- Closes one warm chamber of a microplate incubator and joins the drawer's tray to its handle. Positions are from the centre of its rear face.
- The rear face shuts against a flat frame with a 114 x 23.2 mm mouth.
- Tray: aluminium, 112 mm wide. Its end butts on the rear face from 10.7 to 2.7 mm below centre, with M3 threads 48.5 mm to each side, 6.7 below.
- Handle: M3 threads 51.5 mm to each side, 7 above. A steel face plate, 121 x 29 x 1 mm, lies under it.
- Rubber gasket: 115 x 24 mm inside, corner radius 4, 3.3 high. Its lip spreads to 122.3 x 31.3, and 0.25 more per side when pressed by the 0.3 mm it needs.
- Drawers are stacked at 36 mm, inside a window 146 mm wide, and orbit by 1 mm.
- People yank with 50 N. Chamber 60 C, 90 after a fault; wiped with 70% ethanol.
- 900 a year.

Between a tray at 60 C and a steel handle I want a poor conductor that still holds screws, so the front is cast nylon. It is milled from plate, which needs no mould at 900 a year.

- **Outline 128 x 35 mm.** Stacked at 36 mm, the fronts stay 1 mm apart. Outside the gasket's groove a rim of 2.5 mm at the ends, and 1.5 above and below, meets the frame.
- **Groove 4 mm wide, 3 deep.** The pressed lip takes 3.9 mm of the width. The depth leaves 0.3 mm of the gasket standing out.
- **Thickness 10 mm.** 7 mm remains behind the groove.
- **Tray screws countersunk from the front.** The face plate lies flat over them. A yank at the handle tips the front about the tray's lower edge: 50 x 17.7 / 4 = 221 N, or 111 N a screw. Under a head of 26 mm² that is 4.3 MPa, which nylon carries easily.
- **Handle holes plain, 3.4 mm.** Their screws enter from behind, out of sight.

CAD program (CadQuery, mm):

```python
"""Drawer front."""

import cadquery as cq

FRONT_W = 128
FRONT_H = 35
FRONT_T = 10
FRONT_R = 4
FRONT_BEVEL = 1.5
HANDLE_SPAN = 103
HANDLE_UP = 7
GASKET_W, GASKET_H, GASKET_R, GASKET_BAND, GASKET_SUNK = 115, 24, 4, 4, 3  # the inner wall, width and depth of its groove
DECK_DOWN = 11
TRAY_T = 8
TRAY_LIFT = 0.3
TRAY_SCREW_X = 48.5
TRAY_DOWN = DECK_DOWN - TRAY_LIFT
M3_CLEAR, M3_SINK = 3.4, 6.9


def gasket_line(out):
    """Width, height and radius of the line that runs so far outside the groove's inner wall."""
    return GASKET_W + 2 * out, GASKET_H + 2 * out, GASKET_R + out


def rounded_plate(width, height, radius, thickness):
    """Plate with rounded corners, standing on the XY plane."""
    return cq.Workplane("XY").rect(width, height).extrude(thickness).edges("|Z").fillet(radius)


HANDLE_HOLES = [(s * HANDLE_SPAN / 2, HANDLE_UP) for s in (-1, 1)]
TRAY_HOLES = [(s * TRAY_SCREW_X, TRAY_T / 2 - TRAY_DOWN) for s in (-1, 1)]

front = rounded_plate(FRONT_W, FRONT_H, FRONT_R, FRONT_T).faces(">Z").edges().chamfer(FRONT_BEVEL)

groove = rounded_plate(*gasket_line(GASKET_BAND), GASKET_SUNK).cut(
    rounded_plate(*gasket_line(0), GASKET_SUNK)
)
front = front.cut(groove)

front = (
    front.faces(">Z")
    .workplane(origin=(0, 0, FRONT_T))
    .pushPoints(HANDLE_HOLES)
    .hole(M3_CLEAR)
    .faces(">Z")
    .workplane(origin=(0, 0, FRONT_T))
    .pushPoints(TRAY_HOLES)
    .cskHole(M3_CLEAR, M3_SINK, 90)
)

result = front
```
